The front bearing of a servo motor takes the pinion's thrust, 400 N either way, and needs something to stop its outer ring from leaving its seat toward the winding. The seat opens into a 60 mm pocket; from the pocket's floor the 42 mm ring stands 0.2 mm proud, its side face can be pressed between 35 and 41 mm across, and everything inside that turns or seals. M3 threads, 9 mm deep, lie on a 49 mm circle at 90°, 210° and 330° and are tightened to 0.6 N m, the winding begins 7.5 mm from the floor, and the yearly need is 3,000.

A flat ring does this job, so it is laser-cut from 3 mm S355, tumbled and zinc-plated. There is no tool to pay for, and no face needs machining, because the bearing's own face sets the position.

The 36 mm bore presses only on the outer ring, over 2.5 mm of its face, and stays off the seal. The outside is 58.5 mm, which drops into the pocket with 0.75 mm all round; the screws locate the plate well enough.

At 0.6 N m each screw pulls about 0.6 / (0.2 x 0.003) = 1,000 N. Three of them hold the ring with far more than the 400 N thrust. The plate carries that pull across the 0.2 mm gap, from the screws to the ring's edge. With M3 x 10 screws, heads included, the stack is 6.2 mm high and stays clear of the winding.

The model, in CadQuery:

```python
"""Bearing keeper.

The face that presses on the bearing lies on z = 0, 0.2 mm above the pocket's floor, and the winding is toward +z.
"""

import math
import cadquery as cq

CLEAR = {3: 3.4, 4: 4.5, 6: 6.6}
FRONT_SHOULDER_D = 36
KEEPER_OD, KEEPER_T, KEEPER_CIRCLE, KEEPER_ANGLES = 58.5, 3, 49, (90, 210, 330)


def polar(radius, angle):
    return radius * math.cos(math.radians(angle)), radius * math.sin(math.radians(angle))


def on_circle(diameter, angles):
    return [polar(diameter / 2, a) for a in angles]


KEEPER_HOLES = on_circle(KEEPER_CIRCLE, KEEPER_ANGLES)

result = (
    cq.Workplane("XY")
    .circle(KEEPER_OD / 2)
    .circle(FRONT_SHOULDER_D / 2)
    .pushPoints(KEEPER_HOLES)
    .circle(CLEAR[3] / 2)
    .extrude(KEEPER_T)
)
```
